Inside a robot's wrist, motion has to turn a right angle at 1:1 between shafts whose axes cross. Measured from the crossing point, each 25 mm shaft begins at 36 mm and has a ring or circlip at 60 mm for the gear to rest against; its key, 8 × 7 × 20 mm and sunk 4 mm, is centred at 48 mm. The gear is fitted through a 100 mm bore. The hardest-worked one carries 24 N m, with peaks of 75 N m, and others run at up to 4,000 rpm, all in oil. Our gear shop has no spiral bevel machine and no flank grinding. Yearly need: 4,000.

Spiral teeth would run more quietly, but the shop can only mill straight ones, so I accept the noise. I choose 22 teeth of module 4, an 88 mm pitch circle. The outside is then 94 mm, which passes the 100 mm bore.

At 4,000 rpm the pitch circle runs at π × 0.088 × 4,000 / 60 = 18 m/s, while handbooks keep straight teeth as cut to about 5 m/s. Only milled and hardened, the gear is unfit for the fast shafts: its tooth errors would hammer the flanks as well as make noise. So I have an outside gear maker grind the flanks after hardening, a bought step on all 4,000 gears a year, and our milling leaves 0.15 mm on each flank for it. The model shows the flanks as ground. Some of these gears mesh with one on a 45 mm hollow shaft, and I ask that gear's designer for the same grinding, because a rough mate would hammer ground flanks too.

The teeth are 16 mm long, about a quarter of the 62 mm cone distance, so their inner ends don't become too thin to cut. At mid-face the radius is 38 mm and the peak force 75 / 0.038 = 2.0 kN, which bends the roots with roughly 100 N/mm². Case-hardened 16MnCr5 takes that easily.

The hub fills the shaft from 36 to 60 mm, so its back face sets the gear's distance from the crossing point. The front is dished, because the teeth reach 5 mm further in than the hub. After turning, tooth milling, broaching and hardening, the bore is ground to 24.96 mm for a warm fit, and the flanks are then ground true to it.

CAD program (FreeCAD, mm):

```python
"""Mitre gear."""

import math
import FreeCAD as App
import Part
from FreeCAD import Vector

LEAD_IN = 0.5
SHRINK_FIT = 0.04  # off the bore of a hub that goes on warm
BACKLASH = 0.12
SHAFT_D = 25
KEY_W = 8
KEY_H = 7
KEY_SUNK = 4
MITRE_MODULE, MITRE_TEETH, MITRE_FACE, MITRE_FRONT, MITRE_BACK = 4, 22, 16, 36, 60


def polar(r, angle):
    return r * math.cos(math.radians(angle)), r * math.sin(math.radians(angle))


def revolved(profile):
    """Revolves a profile of (radius, z) about z."""
    points = [Vector(r, 0, z) for r, z in profile]
    face = Part.Face(Part.makePolygon(points + points[:1]))
    return face.revolve(Vector(0, 0, 0), Vector(0, 0, 1), 360)


def keyway_top(d):
    return d / 2 + KEY_H - KEY_SUNK + 0.3


def keyway(d, z0, z1):
    return Part.makeBox(keyway_top(d), KEY_W, z1 - z0, Vector(0, -KEY_W / 2, z0))


def half_gap(r, module, teeth):
    """Half the angle of a 20 degree involute tooth gap at radius r, in degrees."""
    pitch_r, pressure = module * teeth / 2, math.radians(20)
    roll = math.acos(min(1, pitch_r * math.cos(pressure) / r))
    return math.degrees((math.pi * module / 2 + BACKLASH) / (2 * pitch_r) + math.tan(roll) - roll - math.tan(pressure) + pressure)


MITRE_CONE = MITRE_MODULE * MITRE_TEETH / math.sqrt(2)  # apex to pitch circle; the apex is the origin
MITRE_TOE = 1 - MITRE_FACE / MITRE_CONE


def on_back_cone(high, across=0):
    """A point at the heel of a mitre gear's tooth, `high` above the pitch circle."""
    return Vector((MITRE_CONE + high) / math.sqrt(2), across, (MITRE_CONE - high) / math.sqrt(2))


def mitre_blank(d):
    tip, foot = on_back_cone(MITRE_MODULE), on_back_cone(-2 * MITRE_MODULE)
    toe, seat = tip * MITRE_TOE, (d - SHRINK_FIT) / 2
    return [
        (seat, MITRE_FRONT + LEAD_IN),
        (seat + LEAD_IN, MITRE_FRONT),
        (toe.x + toe.z - MITRE_FRONT, MITRE_FRONT),
        (toe.x, toe.z),
        (tip.x, tip.z),
        (foot.x, foot.z),
        (32, foot.z),
        (32, MITRE_BACK - 1),
        (32 - 1, MITRE_BACK),
        (seat + LEAD_IN, MITRE_BACK),
        (seat, MITRE_BACK - LEAD_IN),
    ]


def mitre_gap():
    """A tooth gap at the heel, after Tredgold: flank, round root, flank. The flanks are as ground; milling leaves 0.15 on each."""
    teeth = MITRE_TEETH * math.sqrt(2)
    flanks = []
    for side in (1, -1):
        points = [polar(MITRE_CONE + h * MITRE_MODULE, side * half_gap(MITRE_CONE + h * MITRE_MODULE, MITRE_MODULE, teeth)) for h in (1.2, 0.1, -0.8)]
        flanks.append(Part.Arc(*[on_back_cone(x - MITRE_CONE, y) for x, y in points]).toShape())

    # the root leaves the first flank at a tangent; its middle lies halfway between tangent and chord
    start, end = [flank.valueAt(flank.LastParameter) for flank in flanks]
    tangent = flanks[0].tangentAt(flanks[0].LastParameter)
    width = (end - start).Length
    chord = (end - start) * (1 / width)
    lean = tangent + chord
    middle = start + lean * (width / 2 / lean.dot(chord))
    return [flanks[0], Part.Arc(start, middle, end).toShape(), flanks[1]]


d = SHAFT_D

edges = mitre_gap()
closing = Part.makeLine(edges[2].valueAt(edges[2].FirstParameter), edges[0].valueAt(edges[0].FirstParameter))
heel = Part.Wire([*edges, closing])
sections = [heel.transformGeometry(App.Matrix(f, 0, 0, 0, 0, f, 0, 0, 0, 0, f, 0, 0, 0, 0, 1)) for f in (MITRE_TOE - 0.04, 1.04)]
gap = Part.makeLoft(sections, True, True)

gear = revolved(mitre_blank(d))
gear = gear.cut([gap.rotated(Vector(0, 0, 0), Vector(0, 0, 1), (k + 0.25) * 360 / MITRE_TEETH) for k in range(MITRE_TEETH)])
gear = gear.cut(keyway(d, MITRE_FRONT - 1, MITRE_BACK))

result = gear.removeSplitter()
Part.show(result)
```
